- Fastens one side arm of a turning work cradle to the positioner's faceplate.
- Datum: turning axis, y across, z up.
- Side arm: hollow section 80 (y) × 260 (z), 6 mm wall, centred at y = 390, z = 105. It stands square on this part and is welded to it.
- Faceplate: radius 540, with M20 threads at y = 255 and 330, z = −60 and 270. Nothing may stick out past its rim, which sweeps round.
- Load: up to 5 kN across the arm, in any direction, 520 mm from the faceplate.
- Needed: 80 a year, for a welding shop.

The load makes 5 kN × 0.52 m = 2.6 kN m at the faceplate. Up and down, the screw pairs are 330 mm apart and take 7.9 kN a pair. Sideways the worst push is inward: the plate pries about its inner edge, and the two outer screws take about 11 kN each. M20 carries both easily.

The foot is a 20 mm S355 plate, 222 × 400 mm, cut out and drilled in a jig. It runs from y = 220, which leaves 35 mm beside the inner screws, to y = 442, which leaves 12 mm outside the arm for its weld. Its farthest corner, rounded by 10 mm, stays within the faceplate's rim.

The screws lie above and below the arm's height, so a key reaches them beside it. A 40 × 160 window opens into the hollow arm. The edges are chamfered 0.5 mm.

The model, in OpenSCAD:

```openscad
// Cheek foot: the plate under a cheek, or side arm. x runs across from the turning axis, y runs up from 105 above it, and z = 0 lies on the faceplate.

$fn = 96;

EDGE_BREAK = 0.5;
GIRDER_FOOT = 340;
BACKING_T = 20;
CHEEK_W = 80;
CHEEK_Y = GIRDER_FOOT + 10 + CHEEK_W / 2;  // the crane lowers the work between the cheeks
M20_CLEARANCE = 22;

FOOT_X = [220, CHEEK_Y + CHEEK_W / 2 + 12];
FOOT_Y = [-200, 200];
CORNER = 10;
WINDOW = [40, 160];
WINDOW_CORNER = 15;
CHEEK_SPOTS = [for (x = [255, 330], y = [-165, 165]) [x, y]];

eps = 0.01;

// Hulls its children, set at the corner centres of a rounded rectangle.
module hull_corners(xs, ys, r) {
    hull()
        for (x = [xs[0] + r, xs[1] - r], y = [ys[0] + r, ys[1] - r])
            translate([x, y, 0]) children();
}

// A flat piece on z = 0 with its outer edges broken on both sides.
module plate(xs, ys, thickness, corner) {
    hull_corners(xs, ys, corner) {
        cylinder(h = thickness, r = corner - EDGE_BREAK);
        translate([0, 0, EDGE_BREAK])
            cylinder(h = thickness - 2 * EDGE_BREAK, r = corner);
    }
}

// The room that a window takes, with its edges broken on both sides.
module window(size, thickness, r) {
    xs = [-size[0] / 2, size[0] / 2];
    ys = [-size[1] / 2, size[1] / 2];
    flare = EDGE_BREAK + eps;

    hull_corners(xs, ys, r)
        translate([0, 0, -eps])
            cylinder(h = thickness + 2 * eps, r = r);
    hull_corners(xs, ys, r)
        translate([0, 0, -eps])
            cylinder(h = flare, r1 = r + flare, r2 = r);
    hull_corners(xs, ys, r)
        translate([0, 0, thickness - EDGE_BREAK])
            cylinder(h = flare, r1 = r, r2 = r + flare);
}

module cheek_foot() {
    difference() {
        plate(FOOT_X, FOOT_Y, BACKING_T, CORNER);
        translate([CHEEK_Y, 0, 0])
            window(WINDOW, BACKING_T, WINDOW_CORNER);
        for (spot = CHEEK_SPOTS)
            translate([spot[0], spot[1], -eps])
                cylinder(h = BACKING_T + 2 * eps, d = M20_CLEARANCE);
    }
}

cheek_foot();
```
